We need a side frame for the tail of a small drone, on the left. It keeps the two frame plates apart and holds one side of a soft tail block that carries antennas and a buzzer.

Take the datum on the inner face, midway between the plates, level with the upper plate's rear end; u aft, w up.

- Upper plate: underside at w 11.5, end at u 0, M2 screws at u -7.8 and -2.7.
- Lower plate: top at w -11.5, end at u -3.2, M2 screws at u -11.1 and -6.0.
- Both plates are 3 mm thick. The screws lie 1.75 mm out from the inner face and reach 3 mm past the plates.
- The tail block lies against the inner face and can enter an opening by 2 mm. Its 9 mm buzzer sounds outward, centred at u -1.5, w 1.2.
- A propeller duct passes 4.5 mm from the inner face.

A hard landing that falls on the tail alone puts 5 N on the upper screws. 2,000 a year.

The tail block has to be held and the buzzer heard, so the frame is a C, open to the front. Its 15.6 mm high opening takes the block's side and leaves the buzzer uncovered.

It is milled from 7075-T6 plate, 3.5 mm thick, which clears the duct by 1 mm and leaves 0.75 mm beside each M2 thread. Two fingers, 3.7 mm deep, lie along the plates. The lower one reaches further forward because its screws do. Shoulders behind the plates' ends locate the frame lengthwise, with reliefs where the cutter would otherwise leave a radius.

The back of the C is a band 2.4 mm deep at its thinnest. The 5 N acts 12.1 mm ahead of it: 61 N·mm on 3.4 mm³, or 18 MPa. That leaves room to lighten the corners with windows, between walls of about 1 mm.

CAD program (CadQuery, mm):

```python
"""Tail cage left."""

import math

import cadquery as cq

M2 = 2
PLATE_T, PLATE_GAP = 3, 23
CAGE_T = 3.5
TAIL_SCREWS_Y = (36.7, 41.8)
TAIL_FOOT_SCREWS_Y = (33.4, 38.5)
TOP_REAR = 44.5
BOTTOM_REAR = 41.3
SEAT_W, CAGE_R, FINGER_W, FINGER_RAKE, FINGER_TIP_R = PLATE_GAP / 2, PLATE_GAP / 2 + PLATE_T, 7.8, 1.7, 0.5
CUTTER_R = 0.8
RIM_WALL = 1.2
TAIL_FINGER_U, TAIL_FOOT_U = -11.1, -14.5  # front tips of the upper and lower fingers
TAIL_BACK_U, TAIL_BACK_W, TAIL_SHOULDER_R, TAIL_HEEL_U = 8.7, 5.8, 8.7, -1.8
TAIL_BAND, TAIL_EYE_R, TAIL_EYE_W, TAIL_EYE_HEEL_U = 2.7, 4, 3.8, -5
TAIL_WINDOW_U = (2.6, -1.3)  # upper, lower
SIDES = (1, -1)

TAIL_STEPS = (0, BOTTOM_REAR - TOP_REAR)
TAIL_TAPS = [(y - TOP_REAR, 1) for y in TAIL_SCREWS_Y] + [(y - TOP_REAR, -1) for y in TAIL_FOOT_SCREWS_Y]


def seat_reliefs(steps, way):
    """Cutter reliefs that let the plates' square ends into the cage's steps."""
    reach = CUTTER_R * 0.68
    spots = [(u + way * reach, side * (SEAT_W + reach)) for u, side in zip(steps, SIDES)]
    return cq.Workplane("XY").pushPoints(spots).circle(CUTTER_R).extrude(CAGE_T)


def tapped_hole(u, side):
    seat = cq.Plane(origin=(u, side * SEAT_W, CAGE_T / 2), xDir=(1, 0, 0), normal=(0, side, 0))
    return cq.Workplane(seat).circle(M2 / 2).extrude(-(SEAT_W - FINGER_W + 0.5))


def tail_body():
    shoulder_u = TAIL_BACK_U - TAIL_SHOULDER_R
    diagonal = TAIL_SHOULDER_R * math.sqrt(0.5)
    eye_u = TAIL_BACK_U - TAIL_BAND
    sweep_r = eye_u - TAIL_EYE_HEEL_U
    top_step, bottom_step = TAIL_STEPS
    tips = cq.selectors.NearestToPointSelector((TAIL_FINGER_U, SEAT_W, CAGE_T / 2)) + cq.selectors.NearestToPointSelector(
        (TAIL_FOOT_U, -SEAT_W, CAGE_T / 2)
    )
    return (
        cq.Workplane("XY")
        # the tail's outer curve
        .moveTo(shoulder_u, CAGE_R)
        .threePointArc((shoulder_u + diagonal, TAIL_BACK_W + diagonal), (TAIL_BACK_U, TAIL_BACK_W))
        .tangentArcPoint((TAIL_HEEL_U, -CAGE_R), relative=False)
        # lower finger
        .lineTo(bottom_step, -CAGE_R)
        .lineTo(bottom_step, -SEAT_W)
        .lineTo(TAIL_FOOT_U, -SEAT_W)
        .lineTo(TAIL_FOOT_U + FINGER_RAKE, -FINGER_W)
        # eye
        .lineTo(TAIL_EYE_HEEL_U, -FINGER_W)
        .tangentArcPoint((eye_u, sweep_r - FINGER_W), relative=False)
        .lineTo(eye_u, TAIL_EYE_W)
        .tangentArcPoint((eye_u - TAIL_EYE_R, TAIL_EYE_W + TAIL_EYE_R), relative=False)
        # upper finger
        .lineTo(TAIL_FINGER_U + FINGER_RAKE, FINGER_W)
        .lineTo(TAIL_FINGER_U, SEAT_W)
        .lineTo(top_step, SEAT_W)
        .close()
        .extrude(CAGE_T)
        .edges(tips)
        .fillet(FINGER_TIP_R)
    )


def tail_window(u, side, back, back_r, eye, eye_r):
    """A window between the back and eye arcs, as a cutter of CUTTER_R clears it."""
    inset = RIM_WALL - 0.2 + CUTTER_R
    limits = (
        cq.Workplane("XY", origin=(u + CUTTER_R, side * (SEAT_W + 0.5), 0))
        .box(CAGE_R - 2 * CUTTER_R, 2 * FINGER_W - 4 - 2 * CUTTER_R, CAGE_T, centered=(False, True, False))
    )
    # the area that the cutter's centre sweeps
    path = (
        cq.Workplane("XY")
        .moveTo(*back)
        .circle(back_r - inset)
        .extrude(CAGE_T)
        .cut(cq.Workplane("XY").moveTo(*eye).circle(eye_r + inset).extrude(CAGE_T))
        .intersect(limits)
    )
    return path.faces(">Z").wires().toPending().offset2D(CUTTER_R).extrude(-CAGE_T, combine=False)


def make_tail_cage_left():
    cage = tail_body().cut(seat_reliefs(TAIL_STEPS, -1))

    shoulder = (TAIL_BACK_U - TAIL_SHOULDER_R, TAIL_BACK_W)
    eye_corner = (TAIL_BACK_U - TAIL_BAND - TAIL_EYE_R, TAIL_EYE_W)
    cage = cage.cut(tail_window(TAIL_WINDOW_U[0], 1, shoulder, TAIL_SHOULDER_R, eye_corner, TAIL_EYE_R))

    run, drop = TAIL_BACK_U - TAIL_HEEL_U, TAIL_BACK_W + CAGE_R
    heel_r = (run**2 + drop**2) / (2 * run)
    heel = (TAIL_BACK_U - heel_r, TAIL_BACK_W)
    sweep_r = TAIL_BACK_U - TAIL_BAND - TAIL_EYE_HEEL_U
    eye_heel = (TAIL_EYE_HEEL_U, sweep_r - FINGER_W)
    cage = cage.cut(tail_window(TAIL_WINDOW_U[1], -1, heel, heel_r, eye_heel, sweep_r))

    for u, side in TAIL_TAPS:
        cage = cage.cut(tapped_hole(u, side))
    return cage


result = make_tail_cage_left()
```
